Cardboard dust must not ride into the head of a linear axis on the 62 mm wide steel strip that covers its beam. The seal for this sits in a gap 5.4 mm deep between a plastic end cover and the part behind it, in an opening 63 mm wide. Counting heights from the beam's top, the strip's surface is at 0.15 mm and a tongue that reaches in over the gap at 21.5 mm; two round bosses of 5 mm cross the gap at 13.5 mm height, 16.5 mm either side of the middle. The strip passes at up to 5 m/s, dry, at -10 to 60 °C. Each axis takes two, which makes 2,000 a year.

The seal has to follow a thin strip without scratching it or adding much drag. Felt does this dry and holds the dust it catches. A piece 5 mm thick fits the 5.4 mm gap without being squeezed, so it can still settle onto the strip.

It is 62 mm wide, as wide as the strip, and 22.15 mm high. Its lower edge is cut 1 mm below the strip's surface, and that 1 mm of compression gives the contact pressure and some wear allowance. Two 5 mm holes slip over the bosses, so it needs no glue and can be changed with the end cover off and the deflector pulled from it. The outline is flat with plain holes: one stroke of a steel-rule die.

The part in FreeCAD (millimetres):

```python
"""Wiper. Heights (z) count from the beam's underside; the beam's top, from which the brief counts, lies at z = 92."""

import FreeCAD as App
import Part
from FreeCAD import Vector

PROFILE_H = 92
SLIDE_TOP = 117
STRIP_W = 62
STRIP_T = 0.15
COVER_T = 3
COVER_TOP = SLIDE_TOP - 0.5  # cover and end pieces stay under the mounting face
REBATE_Z = COVER_TOP - COVER_T
PEG_Y = 16.5
PEG_Z = 105.5
PEG_BOSS_D = 5
DEFLECTOR_TOP = REBATE_Z - 0.2
WIPER_T, WIPER_TOP, WIPER_PRESS = 5, DEFLECTOR_TOP, 1
WIPER_Z = PROFILE_H + STRIP_T - WIPER_PRESS
SIDES = (-1, 1)

wiper = Part.makeBox(WIPER_T, STRIP_W, WIPER_TOP - WIPER_Z, Vector(0, -STRIP_W / 2, WIPER_Z))
for side in SIDES:
    wiper = wiper.cut(
        Part.makeCylinder(PEG_BOSS_D / 2, WIPER_T + 2, Vector(-1, side * PEG_Y, PEG_Z), Vector(1, 0, 0))
    )

result = wiper
Part.show(result)
```
